- Fixed core of a flooded thruster motor: it carries the stator and both shaft bushes, and screws to a pod in the thruster's duct.
- Datum: shaft axis and the pod's face; lengths run from the pod toward the rotor.
- Pod: face 22 mm across, three M2 screws on a 14.4 mm circle.
- Stator: bore 8 mm, outside 18.6 mm, 14 mm long, starting at 6.5 mm; bonded on. Its windings stand out 1.6 mm toward the pod.
- Rotor: 24.4 mm across, open end at 5.5 mm.
- Bushes: 4.5 mm outside, pressed in from both ends, flanges at 0 and 21 mm.
- Three 1.3 mm wires come through 7.6 mm from the axis, midway between two screws.
- Loads: 0.18 N m peak torque, 12 N of thrust.
- Sea water all round. 24,000 a year.

Both bushes and the stator must share one axis, or the rotor rubs in its small air gap. Turning cuts the bore and the stator's seat true to each other, and 24,000 a year suits a bar-fed lathe with driven drills. The 6061-T6 is anodised against the sea.

- **Disc:** 4 mm thick, which offers the M2 screws up to two diameters of thread. It grows from the pod's 22 mm to 24 mm, close to the rotor's 24.4 mm.
- **Shoulder:** 10 mm across and 2.5 mm high. It stops the stator and leaves 0.9 mm behind the windings.
- **Tube:** 7.94 mm outside, with a 1.7 mm wall round the 4.5 mm bore. The bond carries 180/(2π × 4² × 14) = 0.13 MPa at peak torque.
- **Wires:** one 4 mm hole takes all three and leaves room for resin.

CAD program (build123d, mm):

```python
"""Motor base. Z is the shaft axis; the pod's face lies at Z = -11, and the brief's lengths run from there toward -Z."""

import math
from build123d import *

STRUT_Z = (-11, -2)
MOTOR_PCD = 14.4
BASE_Z, BASE_D, TUBE_D = (STRUT_Z[0], -15, -17.5, -32), 24, 8
BUSH_OD = 4.5


def outline(points):
    """A closed wire through (u, v); a third number is the radius of the arc that ends there, positive if it turns left."""
    edges = []
    for a, b in zip(points, [*points[1:], points[0]]):
        p, q = Vector(*a[:2]), Vector(*b[:2])
        if len(b) == 3:
            sag = abs(b[2]) - math.sqrt(max(b[2] ** 2 - (q - p).length ** 2 / 4, 0))
            edges.append(Edge.make_three_point_arc(p, (p + q) / 2 + (q - p).normalized().cross(Vector(0, 0, 1)) * math.copysign(sag, b[2]), q))
        else:
            edges.append(Edge.make_line(p, q))
    return Wire(edges)


def turned(points):
    """The solid that a profile of (radius, z) sweeps about Z."""
    return Solid.revolve(Plane.XZ * Face(outline(points)), 360, Axis.Z)


BASE_OUTSIDE = [(BASE_D / 2 - 1, BASE_Z[0]), (BASE_D / 2, BASE_Z[0] - 2), (BASE_D / 2, BASE_Z[1]), (5, BASE_Z[1]), (5, BASE_Z[2]), (TUBE_D / 2 - 0.03, BASE_Z[2]), (TUBE_D / 2 - 0.03, BASE_Z[3] + 0.4), (TUBE_D / 2 - 0.43, BASE_Z[3])]
BASE_CABLE_R, BASE_CABLE_D = 7.6, 4

with BuildPart() as base:
    add(turned([(BUSH_OD / 2, BASE_Z[0]), *BASE_OUTSIDE, (BUSH_OD / 2, BASE_Z[3])]))
    with Locations((0, 0, BASE_Z[0])):
        with PolarLocations(MOTOR_PCD / 2, 3, 60):
            Hole(1, BASE_Z[0] - BASE_Z[1])
        with Locations((BASE_CABLE_R, 0)):
            Hole(BASE_CABLE_D / 2, BASE_Z[0] - BASE_Z[1])

result = base.part
```
